A drone's hatch is held shut at one end by a sliding spring bolt, and this part houses that bolt in the hatch. Measured from the face of the fixed frame, the hatch has a window from 12 to 68 mm, 38 mm wide, in skin 1.2 mm thick; a seal ledge fills the first 4 mm. The bolt is 6 mm in diameter and 37 mm long, with its axis 11 mm below the fuselage's top line. It enters the frame by 6 mm and must draw back 11 mm. A 6 mm finger knob stands on it 23 mm from the frame, and a spring 5.5 mm in diameter and 20 mm long pushes on its tail, 31 mm from the frame. The seal lifts this end of the hatch with about 35 N. Forty a year are needed, for outdoor use.

Window plate, bonding flange and bolt barrel have to line up with each other, so they are one piece of printed nylon.

The plate fills the window and stands 0.2 mm above the hatch. Round it a flange 48 mm wide, 68.5 mm long and 2 mm thick is bonded under the skin. The seal's 35 N pulls on that bond, and over some 1,100 mm² that is 0.03 MPa on average. The bolt takes the pull at the frame, 36 mm ahead of the bond's middle, so the front edge bears about 0.09 MPa, which is still little.

The barrel is 12 mm wide with a 6.5 mm bore. The bore sits 0.22 mm above the bolt's axis. The seal lifts the body until the bolt bears on the bore's floor, so nearly all the play lies above the bolt and the hatch stays down. About 2.5 mm of nylon is left under the bore. Its blind end, 51 mm from the frame, seats the spring.

A slot 17 mm long guides the 6 mm knob, and its two ends stop the bolt after exactly 11 mm. Left bare, the slot would let rain into the bore, which opens inside the seal. So a boot of soft silicone rubber covers the knob, which is worked through it. Its foot, 32 x 22 mm with an opening of 20 x 10 mm, is bonded to the plate round the slot with silicone adhesive, once the knob is in. The knob stands 13 mm above the plate, and at either end of its travel the boot's wall on the far side has to span 18 mm. The walls are 20 mm long, so the boot stays slack and doesn't hold the bolt back from the frame.

CAD program (build123d, mm):

```python
"""Rear latch body, in the aircraft's coordinates: Y runs aft and Z up.

The frame's face lies at y = 548 and the bolt's axis at z = 444; the bolt shoots toward -Y.
"""

import functools
import math
from bisect import bisect
from dataclasses import dataclass
from build123d import *

HULL_WALL = 1.2
THICK_PLY = 6
GLUE = 0.1
SKIRT = 3  # only for half sections, which this part doesn't use
HULL = [(85, 46, 272, 364, 2.0, 2.0), (140, 74, 256, 388, 2.3, 2.1), (260, 106, 232, 422, 2.5, 2.5), (400, 122, 217, 445, 2.5, 3.0),
        (570, 127, 214, 455, 2.5, 3.2), (740, 125, 215, 454, 2.5, 3.2), (900, 117, 223, 446, 2.5, 3.0), (1090, 100, 238, 428, 2.4, 2.6),
        (1240, 84, 251, 413, 2.3, 2.4), (1415, 66, 263, 395, 2.2, 2.2), (1600, 49, 282, 378, 2.1, 2.1), (1790, 30, 304, 362, 2.0, 2.0),
        (1835, 19, 312, 346, 2.0, 2.0), (1852, 7, 320, 335, 2.0, 2.0)]
STATIONS = [92, 108, 128, 152, 180, 215, 260, 310, *range(370, 1800, 60), 1815, 1832, 1843]
HULL_DRAFT = 0.025  # slope of the top and bottom from the middle to each side
RING_Z = 329
REAR_HATCH = [(64, 548, 14), (76, 900, 400), (70, 1097, 14)]
HATCH_RISE = 0.15
LEDGE = (6, 4)
LATCH_W, LATCH_L, LATCH_TRAVEL = 38, 56, 11
BOLT_D = 6
BOLT_DROP = 11
BOLT_TAIL = 8
BARREL_D = 6.5
STRIKE_D = 6.8
HATCH_LIFT = 0.03
KNOB_D = 6
SPRING_FITTED = 20
TONGUE_DROP = 9
BOW_Y = 542
REAR_FRAME_Y = 1097
LOW = (Align.CENTER, Align.CENTER, Align.MIN)


def spline(points):
    return Edge.make_spline(points, parameters=list(range(len(points))))


def lines(*corners):
    return [Edge.make_line(a, b) for a, b in zip(corners, corners[1:])]


def block(xs, ys, zs):
    """A box between the limits given."""
    return Solid.make_box(*(abs(b - a) for a, b in (xs, ys, zs)), Plane((min(xs), min(ys), min(zs))))


def patch(xs, ys, radius=0):
    """A rectangle between the limits given."""
    with BuildSketch(mode=Mode.PRIVATE) as sketch:
        with Locations((sum(xs) / 2, sum(ys) / 2)):
            size = abs(xs[1] - xs[0]), abs(ys[1] - ys[0])
            RectangleRounded(*size, radius) if radius else Rectangle(*size)
    return sketch.sketch


def between(rows, y):
    """The values of a table at any station, on curves that never overshoot its rows."""
    k = min(max(bisect([r[0] for r in rows], y) - 1, 0), len(rows) - 2)

    def rate(i, j):
        return (rows[i + 1][j] - rows[i][j]) / (rows[i + 1][0] - rows[i][0])

    def slope(i, j):
        if i in (0, len(rows) - 1):
            return 1.3 * rate(min(i, len(rows) - 2), j)
        p, q = rate(i - 1, j), rate(i, j)
        return 2 * p * q / (p + q) if p * q > 0 else 0
    h = rows[k + 1][0] - rows[k][0]
    t = (y - rows[k][0]) / h
    return [(1 + 2 * t) * (1 - t)**2 * rows[k][j] + t * (1 - t)**2 * h * slope(k, j) + t * t * (3 - 2 * t) * rows[k + 1][j] + t * t * (t - 1) * h * slope(k + 1, j) for j in range(1, len(rows[0]))]


@functools.cache
def hull_row(y):
    """Half width, keel, crown and fullness."""
    return between(HULL, y)


def hull_point(y, turn, inset=0.0):
    """A point of the skin; turn runs over the port side from the crown (0) to the keel (180)."""
    def on(y, turn):
        w, z0, z1, above, below = hull_row(y)
        s, c = math.sin(math.radians(turn)), math.cos(math.radians(turn))
        n = above if c > 0 else below
        r = (abs(s)**n + abs(c)**n)**(-1 / n)
        return Vector(w * r * s, y, (z0 + z1) / 2 + ((z1 - z0) / 2 - HULL_DRAFT * w * r * abs(s)) * r * c)
    if not inset:
        return on(y, turn)
    normal = (on(y, turn + 0.01) - on(y, turn - 0.01)).cross(on(y + 0.01, turn) - on(y - 0.01, turn)).normalized()
    return on(y, turn) - Vector(normal.X, 0, normal.Z) * (inset / (1 - normal.Y**2))


def hull_section(y, inset=0.0, turns=(0, 180)):
    points = [hull_point(y, turns[0] + (turns[1] - turns[0]) * k / 16, inset) for k in range(17)]
    if inset and turns == (0, 180):
        lean = [Vector(-SKIRT, 0, way * 0.1) for way in (1, -1)]
        return Wire([spline(points), *lines(points[-1], points[-1] + lean[1], points[0] + lean[0], points[0])])
    return Wire([spline(points), *lines(points[-1], points[0])])


@functools.cache
def hull(y0, y1, inset=0.0, turns=(0, 180)):
    """The port half between two stations, or the part of the body between two turns."""
    return Solid.make_loft([hull_section(y, inset, turns) for y in (y0, *(y for y in STATIONS if y0 + 5 < y < y1 - 5), y1)])


def crown(outline, inset):
    """The top of the fuselage round a hatch."""
    return hull(outline[0][1] - 35, outline[-1][1] + 45, inset - HATCH_RISE, (-85, 85))


@dataclass(frozen=True)
class Latch:
    """A hatch's spring bolt and the tongue at its other end; way is the direction in which the bolt shoots."""
    outline: tuple
    knob: float
    way: int
    strike: float
    hook: float

    @property
    def z(self):
        return round(hull_row(self.knob)[2]) - BOLT_DROP

    @property
    def strike_z(self):
        return self.z - (STRIKE_D - BOLT_D) / 2 + HATCH_LIFT

    @property
    def tongue_z(self):
        return round(hull_row(self.hook)[2]) - TONGUE_DROP

    @property
    def plate(self):
        return sorted((self.knob + self.way * 11, self.knob + self.way * (11 - LATCH_L)))

    @property
    def bolt_at(self):
        return Location(Plane((0, self.knob - self.way * BOLT_TAIL, self.z), (0, 0, 1), (0, self.way, 0)))


REAR_LATCH = Latch(tuple(REAR_HATCH), BOW_Y + THICK_PLY + 23, -1, BOW_Y + THICK_PLY, REAR_FRAME_Y)
latch = REAR_LATCH

nose, back = latch.strike - latch.way * (LEDGE[1] + 0.5), latch.knob - latch.way * (LATCH_L - 6)
face = extrude(patch((-LATCH_W / 2, LATCH_W / 2), latch.plate, 2), 600, dir=(0, 0, 1)) & crown(latch.outline, -0.2)
flange = block((-LATCH_W / 2 - 5, LATCH_W / 2 + 5), (back, nose), (0, 600)) & crown(latch.outline, HULL_WALL + GLUE)
underside = crown(latch.outline, HULL_WALL + 2.1) + block((-130, 130), (0, 1200), (0, RING_Z + 22))
barrel = block((-6, 6), (back + latch.way, nose - latch.way * 0.2), (latch.z - 5.5, 600)) & crown(latch.outline, HULL_WALL + 1)
with BuildPart() as body:
    add([face, flange])
    add(underside, mode=Mode.SUBTRACT)
    add(barrel)
    with Locations(latch.bolt_at * Pos((BARREL_D - BOLT_D) / 2 - HATCH_LIFT, 0, -SPRING_FITTED)):
        Cylinder(BARREL_D / 2, 80, align=LOW, mode=Mode.SUBTRACT)
    with BuildSketch(Plane.XY.offset(latch.z)):
        with Locations((0, latch.knob - latch.way * LATCH_TRAVEL / 2)):
            SlotCenterToCenter(LATCH_TRAVEL - 0.6, KNOB_D + 0.6, rotation=90)
    extrude(amount=30, mode=Mode.SUBTRACT)  # the knob's slot; a rubber boot bonded round it keeps rain out

result = body.part
```
